A drone's camera hangs from a small platform that floats on soft mounts inside the body. Make 200 platforms a year. The datum is the camera's pan axis; −y is forward.

- Four gel mounts, Ø12 with M3 threads, stand below on the diagonals at radius 29.
- The pan motor, Ø28, hangs beneath on three M2.5 screws at radius 8, the first at 30° from x. Its threads are 3.6 deep, and the screws are 4 long.
- A driver box, 26 × 20, hangs beneath at y −25 on M2.5 screws at x ±9.5.
- Leads rise through the motor's hollow shaft and go down again into the driver at y −20. Both passages take a bush Ø7 × 1.5.
- The body's inside is Ø95.6.
- The floating mass is 0.14 kg, at up to 3 g in a landing. The mounts give 0.3 N/mm each, and the platform must be far stiffer than they are.

Everything attaches from one side or the other of a flat surface, so a flat laser-cut sheet does the job with no bends and no tool. I choose 5052 at 1.5 thick. The bushes are made for that thickness, and a 4 mm screw then leaves 2.5 in the motor's thread, short of its 3.6 depth. The load is about 4.1 N over four mounts. A plain strip of this sheet, 15 wide and 58 long from mount to mount, gives about 70 N/mm at its middle, and the four mounts together give 1.2, so the sheet is very stiff beside the gel.

The outline is a 51 mm square with 5 mm corners, which holds the mounts at ±20.5. A tab 28 wide runs forward to y −30 to carry the driver's screws. The whole stays within 35 of the axis, so it can sway freely in the body.

Clearance holes are Ø3.4 for M3 and Ø2.9 for M2.5. The bush holes are Ø7.2, to allow for the cut. Three more Ø10 holes lie at the sides and back. Tumbling takes off the burrs.

The part in OpenSCAD (millimetres):

```openscad
// Gimbal plate.

$fn = 96;

CLEAR = [[2, 2.4], [2.5, 2.9], [3, 3.4], [4, 4.5]];
CUT_PLAY = 0.2;
DIAGONALS = [45, 135, 225, 315];
MOTOR_BASE_R = 8;
MOTOR_SCREW_AT = 30;
GIMBAL_PLATE_W = 51;
GIMBAL_PLATE_T = 1.5;
ISOLATOR_R = 29;
PLATE_HOLE = 7;
DRIVER_Y = -25;
DRIVER_SIZE = [26, 20, 10];
DRIVER_SCREW = 9.5;
DRIVER_HOLE_Y = -20;

function polar(r, angle) = [r * cos(angle), r * sin(angle)];

ISOLATORS = [for (a = DIAGONALS) polar(ISOLATOR_R, a)];
DRIVER_SCREWS = [for (x = [DRIVER_SCREW, -DRIVER_SCREW]) [x, DRIVER_Y]];
PLATE_BUSHES = [[0, 0], [0, DRIVER_HOLE_Y]];
BASE_SCREWS = [for (k = [0:2]) polar(MOTOR_BASE_R, MOTOR_SCREW_AT + 120 * k)];

module rounded_rectangle(w, h, r) {
    offset(r = r)
        square([w - 2 * r, h - 2 * r], center = true);
}

module holes(places, d) {
    for (p = places)
        translate(p)
            circle(d = d);
}

module plate() {
    linear_extrude(height = GIMBAL_PLATE_T)
        difference() {
            union() {
                rounded_rectangle(GIMBAL_PLATE_W, GIMBAL_PLATE_W, 5);
                translate([0, DRIVER_Y + 2])
                    rounded_rectangle(DRIVER_SIZE[0] + 2, 14, 3);
            }
            holes(ISOLATORS, lookup(3, CLEAR));
            holes(concat(BASE_SCREWS, DRIVER_SCREWS), lookup(2.5, CLEAR));
            holes(PLATE_BUSHES, PLATE_HOLE + CUT_PLAY);
            holes([[18, 0], [-18, 0], [0, 18]], 10);
        }
}

plate();
```
